Three M36 bolts pull a wedge against the jaw plate, through the crusher's front wall. Each needs a spacer between the wall's outer face and its nut: 60 a year.

The bolts are 520 mm long, with thread on the last 100 mm. From under the head to the wall's outer face is 397 mm when new; this shrinks by up to 15 mm as the wedge is drawn in. The nut is self-locking, 36 mm high and 55 mm across flats, and must sit fully on the thread at both extremes. The hole in the wall is 39 mm.

The bolts lose tension when the wedge settles, so we want as much stretching length as they allow.

Each carries up to 0.26 MN / 3 = 87 kN, shaken 220 times a minute, outdoors in dust. Upright webs stand 238 mm apart with the bolt midway, and a socket must get in.

A bolt that stretches further loses less of its tension when the wedge settles, so the spacer should be as long as the bolt permits. New, the bolt stands 123 mm out of the wall. With 36 mm for the nut, 80 mm of sleeve leaves 7 mm of thread showing. It also cannot be short: with the wedge fully drawn in, the thread only starts 38 mm outside the wall.

The sleeve raises the clamped length from 397 to 477 mm. At the same load the bolt then stretches a fifth further.

I turn it from bright S355 bar, faced, drilled and bored. The outside stays at the bar's 76.2 mm, which bridges the 39 mm hole broadly: pressure on the wall is 87,000 / 3,130 mm² = 28 MPa. The bore is 37 mm, close enough to the bolt to keep the sleeve centred. Both ends are faced square, so that the nut does not bend the bolt.

The part in build123d (millimetres):

```python
"""Bolt sleeve."""

from collections import namedtuple
from build123d import *

Round = namedtuple("Round", "d length")
EDGE = 1
BOLT_SLEEVE = Round(76.2, 80)
METRIC = {
    6: (10, 4, 5.2, 3.2, 6.4, 12, 1.6, 6.6),
    8: (13, 5.3, 6.8, 4, 8.4, 16, 1.6, 9),
    12: (18, 7.5, 10.8, 6, 13, 24, 2.5, 13.5),
    16: (24, 10, 14.8, 8, 17, 30, 3, 17.5),
    20: (30, 12.5, 18, 10, 21, 37, 3, 22),
    24: (36, 15, 21.5, 12, 25, 44, 4, 26),
    30: (46, 18.7, 25.6, 15, 31, 56, 4, 33),
    36: (55, 22.5, 31, 18, 37, 66, 5, 39),
    48: (75, 30, 38, 24, 52, 92, 8, 52),
}
FLATS, HEAD_H, NUT_H, THIN_H, WASHER_BORE, WASHER_D, WASHER_T, CLEAR = ({d: row[k] for d, row in METRIC.items()} for k in range(8))


def outline(corners, plane=Plane.XY):
    """A closed sketch through corners (u, v) or (u, v, radius)."""
    with BuildSketch(plane) as sketch:
        Polygon(*[c[:2] for c in corners], align=None)
        for u, v, radius in (c for c in corners if len(c) == 3):
            fillet(sketch.vertices().sort_by_distance((u, v, 0))[0], radius)
    return sketch.sketch


def section(corners):
    """Half a section (r, z) of a piece that is round about z."""
    return outline(corners, Plane.XZ)


Profile = namedtuple("Profile", "outside inside grooves", defaults=((), ()))


def to_axis(corners):
    return [(0, corners[0][1]), *corners, (0, corners[-1][1])]


def land(d, low, high, low_edge=EDGE, high_edge=EDGE, way=-1):
    """One diameter of a turned piece from low to high, with the chamfers at its two ends."""
    r = d / 2
    return list(dict.fromkeys([(r + way * low_edge, low), (r, low + low_edge), (r, high - high_edge), (r + way * high_edge, high)]))


def bore_land(*sizes):
    return land(*sizes, way=1)


BOLT_SLEEVE_PROFILE = Profile(land(BOLT_SLEEVE.d, 0, BOLT_SLEEVE.length), bore_land(WASHER_BORE[36], 0, BOLT_SLEEVE.length))
profile = BOLT_SLEEVE_PROFILE

with BuildPart() as piece:
    revolve(section(to_axis(profile.outside)), Axis.Z)
    if profile.inside:
        revolve(section(to_axis(profile.inside)), Axis.Z, mode=Mode.SUBTRACT)
    for groove in profile.grooves:
        revolve(section(groove), Axis.Z, mode=Mode.SUBTRACT)

result = piece.part
```
